- Presses a gel cassette forward on a U seal and carries the anode wire. Used in a left and a right chamber.
- Datum: chamber floor, middle of the cassette's rear face; y to the rear.
- Cassette: 100 x 100 mm, gel 80 mm wide. A slot in its rear face, 13.8 to 16.2 mm up, must stay open to buffer.
- Seal line: x ±47 and 3 mm up; 120 N in all.
- Handle: 4.6 mm pegs at y 4.2, 40 mm up, reaching in to x ±41.5; its cheeks are 96.6 mm apart. Shut, its crossbar spans y 10.8 to 15.2, from about 117 mm up in the middle and 119.5 mm up beyond x ±22. Wet, it pushes open with 4 N at the tab and must be held.
- Contact pin: M3 stem at y 5.3, seat 115.5 mm up, at x +44.5 in one chamber and -44.5 in the other; nut, and washer up to 8 mm across.
- Anode: 0.254 mm platinum, at least 75 mm across the foot.
- Tank ribs stand just in front of the datum face, at x ±50.4 to 53.
- 16,000 yearly.

Pressing the border while leaving the gel free gives a frame: two rails 7 mm wide, from x 41 to 48, behind the seal line. Below, a V-shaped shelf joins them and stays under the cassette's slot. A bar joins them above the cassette.

Polycarbonate suits the sprung latches and the steady load. Side cores in the mould turn the rails into channels and form the 4.8 mm pivot holes, nut pockets and washer slots. Both top corners have a pin hole, so one moulding fits either chamber.

The wire lies under the shelf in notched ribs, across 82 mm, and is tied through two eyes.

Horns on the bar stop the shut handle. Behind the bar, two tongues 2.9 mm thick carry 1.6 mm barbs that catch it. The crossbar sinks as it swings back, so it presses them down about 2.2 mm. Over about 21 mm they strain 1.5 x 2.9 x 2.2 / 21² = 2.2%, close to the 2.4% or so that polycarbonate is allowed in repeated snaps; a round hole relieves each root. Low shoes reach out to x ±55.5, behind the tank's ribs, and keep the foot from swinging forward.

The part in FreeCAD (millimetres):

```python
"""Cam plate."""

import math

import FreeCAD as App
import Part
from FreeCAD import Vector

DRAFT, RIB_DRAFT = 1, 0.6
HOLE_D = 3.2
PLATE_X, PLATE_D, PLATE_H, RAIL_W, PLATE_WALL, FLANGE = 48, 12, 115.5, 7, 2.5, 2
VEE, BAR_H, BAR_Y = (7.5, 13), 8, 8.5
HORN_X, HORN_W, HORN_H = 32, 8, 7  # stops of the shut handle
SHOE_X, PLATE_LEAD = 55.5, 1.2
LATCH_X, LATCH_Y, LATCH_Z, LATCH_ROOT = (-24, -1), (13.2, 23), (111.4, 114.3), 8  # the left of two tongues behind the bar
LATCH_H, LATCH_SLOPE, LATCH_W = 1.6, 40, 4  # their barbs catch behind the lobe of the shut handle
LATCH_RELIEF = 1.5  # the slit beside each tongue ends in a hole of this radius
PIVOT_Y, PIVOT_Z, PEG_D, PEG_PLAY = 4.2, 40, 4.6, 0.2
POST_X, POST_Y = 44.5, 5.3  # the anode pin
NUT_AF = 5.5
NUT_ROOM = 5
WASHER_SLOT = (8.3, 1.8)  # takes form B at its largest, 8 across and 1.6 high
WIRE_D = 0.254
WIRE_Y = 9
WIRE_Z = 3.6
EYE, EYE_WEB, COMB_PITCH, COMB_RIBS = 1.4, 2, 16.5, 4  # the anode is tied through two eyes and lies in notched ribs
BRIDGE_Y, BRIDGE_Z, BRIDGE_R = (6.6, 11), (79.5, 89), 1.2
TAB_X = 19
TAB_R = 17
LOBE = 3
SIDES = (-1, 1)


def lean(angle, height):
    return height * math.tan(math.radians(angle))


def about(middle, half):
    return middle - half, middle + half


def drafted(points, depth, taper=DRAFT):
    """An outline, counterclockwise about the vector depth, drawn out along it with sides that lean inward."""
    up = Vector(depth).normalize()
    shift = lean(taper, depth.Length)
    tip = []
    for i, point in enumerate(points):
        a = up.cross(point - points[i - 1]).normalize()
        b = up.cross(points[(i + 1) % len(points)] - point).normalize()
        tip.append(point + depth + (a + b) * (shift / (1 + a.dot(b))))
    loops = [points[::-1], tip]
    loops += [[points[i - 1], points[i], tip[i], tip[i - 1]] for i in range(len(points))]
    faces = [Part.Face(Part.makePolygon(loop + loop[:1])) for loop in loops]
    return Part.makeSolid(Part.makeShell(faces))


def block(x, y, tip, root, taper=RIB_DRAFT):
    """A drafted rib that spans x and y at height tip, and widens toward height root."""
    grow = lean(taper, tip - root)
    left, right, front, rear = x[0] - grow, x[1] + grow, y[0] - grow, y[1] + grow
    corners = [(left, front), (right, front), (right, rear), (left, rear)]
    return drafted([Vector(px, py, root) for px, py in corners], Vector(0, 0, tip - root), taper)


def prism(points, x):
    """A side outline (y, z), drawn out over the span x."""
    outline = Part.makePolygon([Vector(min(x), y, z) for y, z in points + points[:1]])
    return Part.Face(outline).extrude(Vector(abs(x[1] - x[0]), 0, 0))


def plate_window():
    """The opening of the cam plate, drafted toward the front, and the cassette's lead-in on the rails."""
    x = PLATE_X - RAIL_W + lean(DRAFT, PLATE_D)
    outline = [(x, VEE[1]), (0, VEE[0]), (-x, VEE[1]), (-x, PLATE_H + 20), (x, PLATE_H + 20)]
    window = drafted([Vector(px, 0, pz) for px, pz in outline], Vector(0, PLATE_D, 0))
    bar = [(BAR_Y, PLATE_H - BAR_H), (PLATE_D, PLATE_H - BAR_H - 0.1), (PLATE_D, PLATE_H + 30), (BAR_Y, PLATE_H + 30)]
    window = window.cut(prism(bar, about(0, PLATE_X)))
    lead = prism([(0, PLATE_H - 2), (PLATE_LEAD, PLATE_H), (0, PLATE_H)], about(0, PLATE_X))
    return window.fuse(lead).removeSplitter()


def side_pocket(y, z, depth):
    """A drafted pocket in the right rail that spans y and z at the outside."""
    corners = [(y[1], z[0]), (y[0], z[0]), (y[0], z[1]), (y[1], z[1])]
    return drafted([Vector(PLATE_X, py, pz) for py, pz in corners], Vector(-depth, 0, 0))


def side_slot(y, z):
    """A straight opening through the right rail that spans y and z."""
    return Part.makeBox(RAIL_W + 0.5, y[1] - y[0], z[1] - z[0], Vector(PLATE_X - RAIL_W - 0.5, y[0], z[0]))


def plate_channel():
    """What the side core forms in the right rail: channel, nut pocket, pivot hole and the anode's eyes."""
    top, nut = PLATE_H - PLATE_WALL, about(POST_Y, NUT_AF / 2 + 0.1)
    parts = []
    for low, high in ((FLANGE, PIVOT_Z - 4), (PIVOT_Z + 4, top - NUT_ROOM - 1.5)):
        parts.append(side_pocket((FLANGE, PLATE_D - FLANGE), (low, high), RAIL_W - PLATE_WALL))
    parts.append(side_pocket(about(WIRE_Y + 0.1, 0.8), about(PIVOT_Z, 5), RAIL_W - PLATE_WALL - 0.3))
    parts.append(side_pocket((nut[0] + 0.3, nut[1] - 0.3), about(top - NUT_ROOM, 2.5), 2.5))
    parts.append(side_slot(nut, (top - NUT_ROOM, top)))
    parts.append(side_slot(about(POST_Y, WASHER_SLOT[0] / 2), (top - WASHER_SLOT[1], top)))
    parts.append(Part.makeCylinder((PEG_D + PEG_PLAY) / 2, RAIL_W + 0.5, Vector(PLATE_X, PIVOT_Y, PIVOT_Z), Vector(-1, 0, 0)))
    for side in SIDES:
        z = WIRE_Z + WIRE_D / 2 + EYE_WEB / 2 + side * (EYE_WEB + EYE) / 2
        parts.append(side_slot(about(WIRE_Y, EYE / 2), about(z, EYE / 2)))
    return parts[0].multiFuse(parts[1:]).removeSplitter()


def plate_foot():
    """The recess under the V-shaped shelf, with the notched ribs in which the anode lies."""
    x = PLATE_X - RAIL_W
    depth = Vector(0, PLATE_WALL - PLATE_D, 0)
    outline = [(-x, -2), (x, -2), (x, VEE[1] - PLATE_WALL), (0, VEE[0] - PLATE_WALL), (-x, VEE[1] - PLATE_WALL)]
    foot = drafted([Vector(px, PLATE_D, pz) for px, pz in outline], depth)
    for i in range(COMB_RIBS):
        left, right = about((i - (COMB_RIBS - 1) / 2) * COMB_PITCH, 1.3 / 2)
        rib = [(left, -VEE[1]), (right, -VEE[1]), (right, VEE[1]), (left, VEE[1])]
        foot = foot.cut(drafted([Vector(px, PLATE_D, pz) for px, pz in rib], depth, -DRAFT))
    width = COMB_PITCH * COMB_RIBS
    notches = Part.makeBox(width, PLATE_D, 1.2, Vector(-width / 2, WIRE_Y - WIRE_D / 2, WIRE_Z - 0.6))
    return foot.fuse(notches).removeSplitter()


def latch():
    """The left tongue and its barb: a steep face holds the shut handle, a gentle one lets it pass."""
    (root, tip), (front, rear), (low, high), slope = LATCH_X, LATCH_Y, LATCH_Z, math.radians(LATCH_SLOPE)
    lobe = BRIDGE_Z[0] - LOBE + 2 * TAB_R * (math.sqrt(1 + (LOBE / TAB_X) ** 2) - 1)
    # where it touches the lobe
    y = PIVOT_Y + BRIDGE_Y[1] - BRIDGE_R * (1 - math.sin(slope))
    z = PIVOT_Z + lobe + BRIDGE_R * (1 - math.cos(slope))
    outline = [
        (front + 0.1, high - 1),
        (y - 1.2, z - 1.2 * math.tan(slope)),
        (y + LATCH_H / math.tan(slope), z + LATCH_H),
        (rear - 0.1, high + 1),
        (rear, high - 1),
    ]
    tongue = block((root - LATCH_ROOT, tip), LATCH_Y, high, low, DRAFT)
    tongue = tongue.fuse(block((root - LATCH_ROOT, root + LATCH_RELIEF), (PLATE_D - 1, rear), high, low, DRAFT))
    relief = Part.makeCone(
        LATCH_RELIEF,
        LATCH_RELIEF + lean(DRAFT, high - low),
        high - low,
        Vector(root + LATCH_RELIEF, PLATE_D + LATCH_RELIEF - 0.1, low),
    )
    tongue = tongue.removeSplitter().cut(relief)
    barb = prism(outline, (root, 0)).common(block((tip - LATCH_W, tip - 0.2), (0, 30), z + LATCH_H + 1, high - 1, DRAFT))
    crest = max(barb.Edges, key=lambda e: e.CenterOfMass.z)
    barb = barb.makeFillet(0.8, [crest])
    under = prism([(PLATE_D, low), (rear + 1, low), (rear + 1, low + lean(DRAFT, rear + 1 - PLATE_D))], about(0, PLATE_X))
    return tongue.fuse(barb).cut(under).removeSplitter()


def post_holes():
    """A square hole in each top corner, so that one moulding serves left and right."""
    hole = Part.makeBox(HOLE_D, HOLE_D, 2 * PLATE_WALL, Vector(-HOLE_D / 2, -HOLE_D / 2, -PLATE_WALL))
    hole = hole.rotated(Vector(0, 0, 0), Vector(0, 0, 1), 45)
    return [hole.translated(Vector(side * POST_X, POST_Y, PLATE_H)) for side in SIDES]


def mirrored(shape):
    return shape.mirror(Vector(0, 0, 0), Vector(1, 0, 0))


def make_cam_plate():
    horn_rear = PIVOT_Y + BRIDGE_Y[0] - 0.05
    plate = prism([(0, 0), (PLATE_D, lean(RIB_DRAFT, PLATE_D)), (PLATE_D, PLATE_H), (0, PLATE_H)], about(0, PLATE_X))
    channel = plate_channel()
    for tool in (plate_window(), plate_foot(), channel, mirrored(channel)):
        plate = plate.cut(tool)
    for side in SIDES:
        plate = plate.fuse(block(about(side * HORN_X, HORN_W / 2), (BAR_Y + 0.1, horn_rear), PLATE_H + HORN_H, PLATE_H))
    for hole in post_holes():
        plate = plate.cut(hole)
    # shoes
    outline = [(PLATE_X - 1, 0.2), (SHOE_X, 0.6), (SHOE_X, FLANGE - 0.2), (PLATE_X - 1, FLANGE - 0.05)]
    shoe = Part.Face(Part.makePolygon([Vector(x, 0, z) for x, z in outline + outline[:1]])).extrude(Vector(0, PLATE_D, 0))
    tongue = latch()
    for part in (shoe, mirrored(shoe), tongue, mirrored(tongue)):
        plate = plate.fuse(part)
    return plate.removeSplitter()


result = make_cam_plate()
Part.show(result)
```
